We need the piece inside the robot's start button that lights its symbol and passes the finger's push to the switch. 300,000 a year, indoors.

Datum: middle of the button, z = 0 on top of the cover's plate.
- The hollow cap has its face at z 5 and its ceiling at z 3.7. The cavity is 16.4 x 18.4 mm at z 0, corners 2.2, with 0.6° of draft.
- The symbol is cut through the cap: a ring of radii 4.8 and 6.2, open for 4.4 mm at the top, and a bar 1.4 wide from y -0.2 to 7.4.
- The cover's plate, z -2.5 to 0, has an opening of 15.8 x 17.8.
- The switch's plunger, 3.5 across, tops out at z -11.7. It works at 1.6 N over 0.25 mm; allow for a 30 N press.
- Light comes from the circuit board beside the switch, at z -16.7.

One piece has to be both lamp window and push rod, so it must be clear and tough: polycarbonate, injection moulded and gated at the edge of its plate, out of sight.

A plate 1.8 mm thick fills the cap's cavity with 0.1 mm to spare all round and bears on its ceiling. The ring and bar stand up from it, 0.05 mm smaller per side than their cut-outs, and end level with the cap's face, so no dirt pocket is left.

The middle leg tapers from 3.8 to 3.5 mm and stands on the plunger. A 30 N press puts 30 / 9.7 mm² = 3 MPa on its tip. Two thinner legs, 5.5 mm to either side, gather light from beside the switch. They stop 2 mm higher, so only the middle leg ever pushes. All three pass through the cover's opening.

CAD program (CadQuery, mm):

```python
"""Light guide. Carries the light of the board's LED into the symbol, and the finger's push down to the switch."""

import math
import cadquery as cq

DRAFT = 0.6  # degrees, the usual draft of a moulded wall
SIDES = (1, -1)
DECK_Z = 74.3
BUTTON_W = 19
BUTTON_L = 21
BUTTON_TOP = 79.3
BOARD_Z, BOARD_T = 56, 1.6


def peg(at, d, z0, z1, slope=DRAFT):
    """A round boss, d across at z0 and narrowing toward z1."""
    long = abs(z1 - z0)
    tip = d / 2 - long * math.tan(math.radians(slope))
    return cq.Workplane(obj=cq.Solid.makeCone(d / 2, tip, long, cq.Vector(*at, z0), cq.Vector(0, 0, z1 - z0)))


def button_plate(grow, z0, z1):
    return (
        cq.Workplane("XY", origin=(0, 0, z0))
        .box(BUTTON_W + 2 * grow, BUTTON_L + 2 * grow, z1 - z0, centered=(True, True, False))
        .edges("|Z")
        .fillet(3.5 + grow)
    )


def power_symbol(grow, z0, z1):
    """The lit window in the button: an open ring and a bar."""
    plane = cq.Workplane("XY", origin=(0, 0, z0))
    ring = plane.circle(6.2 + grow).circle(4.8 - grow).extrude(z1 - z0)
    gap = plane.center(0, 5).rect(4.4 - 2 * grow, 6).extrude(z1 - z0)
    bar = plane.center(0, 3.6).rect(1.4 + 2 * grow, 7.6 + 2 * grow).extrude(z1 - z0)
    return ring.cut(gap), bar


top, foot = BUTTON_TOP - DECK_Z, BOARD_Z + BOARD_T + 5 - DECK_Z

guide = button_plate(-1.45, top - 3.1, top - 1.3)
for piece in power_symbol(-0.05, top - 1.4, top):
    guide = guide.union(piece)

guide = guide.union(peg((0, 0), 3.8, top - 3, foot))
for s in SIDES:
    guide = guide.union(peg((0, s * 5.5), 2.6, top - 3, foot + 2))

result = guide
```
